Inside a pallet truck's lifting ram, this part turns oil pressure into a push of up to 25.5 kN. It stands on a 25 mm cross pin held by two lugs 37 mm apart; the pin's axis is the datum. With the ram closed, the cylinder floor lies 207 mm above it, and a guide bushing of 36 mm bore spans 36 to 67 mm. The cylinder's bore is 50 mm, but welding may draw it in by up to 0.3 mm near the floor. The cylinder must rise 120 mm and then be stopped by the inner end of the guide. The pressure seal is a 40 × 50 × 7 mm lip ring. A wiper runs on the part outside the guide, in shop air and dust. Yearly need: 300.

Piston and rod are turned as one piece from 42CrMo4. One holding keeps the two diameters concentric, and there is no screwed joint to loosen or leak.

The rod is 35.94 mm in diameter, a running fit in the guide. Under 25.5 kN it sees only 25 MPa; the guide sets its size. It is ground and hard chromed for the wiper and against dust.

The piston is 20 mm long, so its lower face lies 187 mm from the pin and meets the guide after exactly 120 mm. A groove 40 mm in diameter and 7.5 mm wide takes the seal. Below the seal the piston runs at 49.92 mm. Above it the skirt is only 49.5 mm, which clears the drawn-in bore near the floor.

Across the round rod the 25 mm pin hole has a projected area of 820 mm², so it bears 25 500/820 = 31 MPa. The end stands 22 mm beyond the pin's axis and is chamfered to enter the guide.

CAD program (FreeCAD, mm):

```python
"""Ram rod, drawn upside down: z runs down from the ram's upper pin, with the cylinder floor at 58 and the cross pin's axis at 265."""

import FreeCAD as App
import Part
from FreeCAD import Vector

RAM_FOOT, RAM_HEAD = (120, 385), (120, 650)
RAM_BORE = 50
RAM_ROD = 36
RAM_FLOOR = 58
PISTON_L, SEAL_D, SEAL_W, SEAL_Z = 20, 40, 7, 6
RAM_PINS = RAM_HEAD[1] - RAM_FOOT[1]


def turned(profile):
    """A solid of revolution about z, from the corners (r, z) of its half section."""
    points = [Vector(r, 0, z) for r, z in profile]
    face = Part.Face(Part.makePolygon(points + points[:1]))
    return face.revolve(Vector(0, 0, 0), Vector(0, 0, 1), 360)


PISTON_R = RAM_BORE / 2 - 0.04
ROD_R = (RAM_ROD - 0.06) / 2
SKIRT_R = RAM_BORE / 2 - 0.25  # on the seal's wet side the piston clears what the base's weld draws in
RAM_ROD_PROFILE = [(0, RAM_FLOOR), (SKIRT_R - 1, RAM_FLOOR), (SKIRT_R, RAM_FLOOR + 1), (SKIRT_R, RAM_FLOOR + SEAL_Z), (SEAL_D / 2, RAM_FLOOR + SEAL_Z),
                   (SEAL_D / 2, RAM_FLOOR + SEAL_Z + SEAL_W + 0.5), (PISTON_R, RAM_FLOOR + SEAL_Z + SEAL_W + 0.5), (PISTON_R, RAM_FLOOR + PISTON_L), (ROD_R, RAM_FLOOR + PISTON_L),
                   (ROD_R, RAM_PINS + 19), (ROD_R - 1.5, RAM_PINS + 22), (0, RAM_PINS + 22)]

ram_rod = turned(RAM_ROD_PROFILE)
ram_rod = ram_rod.cut(Part.makeCylinder(25 / 2, RAM_BORE, Vector(-RAM_BORE / 2, 0, RAM_PINS), Vector(1, 0, 0)))

result = ram_rod
Part.show(result)
```
